- Cools the motor driver chip of a small battery robot, in still air at up to 25 °C.
- Datum: the back of the chip's metal tab, at the circuit board's top, in the tab's middle.
- The tab is 20 mm wide and 1.6 mm thick, and reaches 21.2 mm up. Its hole, for an M3 screw, is 18 mm up.
- The board, 1.6 mm thick, has a hole for an M2.5 screw from below, 3.5 mm behind the tab's back.
- Heat: 1.5 W in steady driving, 6 W in turns, which take a quarter of the time, and 7 W if the car is blocked.
- Knocks must not load the chip's legs.
- 2,000 a year, for a low-priced product.

Fins of constant section suit an extrusion: saw it to 30 mm, then drill and tap two holes. Aluminium 6063-T6 extrudes thin fins well.

Six fins, 1.1 mm thick, stand on a 2.2 mm base, 23 mm wide. Two wings embrace the tab with 0.4 mm on each side, so the sink can't twist on its screw.

The base is too thin for threads. In the middle gap it thickens to 6 mm, which gives the M3 hole its thread and leaves metal round the M2.5 hole from below. That second screw ties the sink to the board and spares the chip's legs.

About 42 cm² of surface at 10 W/m²K sheds 1.5 W at some 35 K above the room. With a quarter of the time in turns, the mean is 2.6 W and the rise about 60 K. Blocked, at 7 W, it gains 40 K in about a minute. In both cases a sink of this size becomes too hot to touch. Bare metal burns skin in a second from about 65 °C; with turns the sink reaches some 85 °C, 20 K more, and it stands uncovered where pupils' hands reach it. So each of the two outer sides, which are 16 mm by 30 mm, carries a hot-surface sign, a black and yellow triangle 12 mm high and 14 mm wide. It is a polyester label that stands 150 °C, as a blocked car can take the sink from 85 °C to some 125 °C, and it is stuck on after the tapping oil is washed off. The sign warns but doesn't cool: the sink can still burn, and the writer of the robot's instructions is asked to repeat the warning there.

CAD program (build123d, mm):

```python
"""Heat sink."""

from build123d import *

LEFT = (0, 1, 0)
STANDING = (Align.CENTER, Align.CENTER, Align.MIN)
BRIDGE_HOLE_Z = 18
SINK_W, SINK_H, SINK_BASE, SINK_BOSS = 23, 30, 2.2, 6
SINK_SCREW_Y, SINK_SCREW_D, SINK_THREAD_L = -3.5, 2.5, 6  # a screw from below holds the sink on the board
FINS, FIN_T, FIN_REACH, WING_REACH = 6, 1.1, 10, 6  # each flat outer side, of fin and wing, carries a hot-surface label


def posts(d, zs, places=((0, 0),), mode=Mode.ADD):
    """Upright cylinders between two heights."""
    with Locations(*[(x, y, min(zs)) for x, y in places]):
        Cylinder(d / 2, abs(zs[1] - zs[0]), align=STANDING, mode=mode)


def sink_outline():
    """The extruded section. The bridge's tab lies on y = 0, between the two wings; the fins point to -y."""
    pitch = (SINK_W - FIN_T) / (FINS - 1)
    roots = [-SINK_BOSS if k == FINS // 2 - 1 else -SINK_BASE for k in range(FINS - 1)]
    points = [(-SINK_W / 2, WING_REACH)]
    for k in range(FINS):
        x = k * pitch - SINK_W / 2
        points += [(x, -FIN_REACH), (x + FIN_T, -FIN_REACH)]
        if k < FINS - 1:
            points += [(x + FIN_T, roots[k]), (x + pitch, roots[k])]
    wing = SINK_W / 2 - FIN_T
    return points + [(SINK_W / 2, WING_REACH), (wing, WING_REACH), (wing, 0), (-wing, 0), (-wing, WING_REACH)]


with BuildPart() as sink:
    with BuildSketch():
        Polygon(*sink_outline(), align=None)
    extrude(amount=SINK_H)
    with Locations(Plane((0, 0, BRIDGE_HOLE_Z), z_dir=LEFT)):
        Hole(3 / 2, FIN_REACH)  # M3
    posts(SINK_SCREW_D, (0, SINK_THREAD_L + 2), [(0, SINK_SCREW_Y)], Mode.SUBTRACT)  # M2.5

result = sink.part
```
